A talking toy records through a slit in its mouth, with its own loudspeaker in the same hollow head. We need a mount for the microphone that lets in sound from the slit only and keeps out rattle from the shell.

The microphone is a can 6.0 mm across and 2.7 mm high, with its sound inlet in the middle of the front and two leads at the back. Behind the slit the face shell has a round cup, 7.6 mm across and 3.2 mm deep, widening at its mouth. In the cup's floor is a sound chamber 5.4 mm across, which leaves a flat ledge round it. Datum is that ledge, on the cup's axis. The mount may stand out of the cup by up to 1 mm.

Assembly is by hand, without glue or tools. Quantity: 100,000 a year.

Sealing, damping and holding without glue all point to soft rubber, so this is a cup of liquid silicone, moulded in one piece.

It is 7.8 mm across outside and 5.7 mm inside. Between the 6.0 mm can and the 7.6 mm cup there is only 0.8 mm for a wall that is 1.05 mm when free. The wall is squeezed by about a quarter, which seals it all round and holds both parts by friction.

The front is 1.0 mm thick and lies on the ledge, so the can never touches the shell. Its sound hole is 4.7 mm across: smaller than the chamber, so the rubber covers the ledge fully, and smaller than the can, which therefore stops against a 0.5 mm lip.

At 3.7 mm high, the boot ends flush with the microphone's back and stands 0.5 mm out of the cup. A 0.3 mm chamfer leads it in.

The model, in build123d:

```python
"""Microphone boot. A rubber cup, its sound hole on z = 0."""

from build123d import *

LEAD = 0.3  # lead-in chamfers
MIC_D = 6
MIC_H = 2.7
MIC_BOOT_D = 7.8
MIC_BOOT_H = 3.7

r, bore, floor = MIC_BOOT_D / 2, 0.95 * MIC_D / 2, MIC_BOOT_H - MIC_H
with BuildPart() as boot:
    with BuildSketch(Plane.XZ):
        Polygon((bore - 0.5, 0), (r - LEAD, 0), (r, LEAD), (r, MIC_BOOT_H), (bore, MIC_BOOT_H), (bore, floor), (bore - 0.5, floor), align=None)
    revolve(axis=Axis.Z)

result = boot.part
```
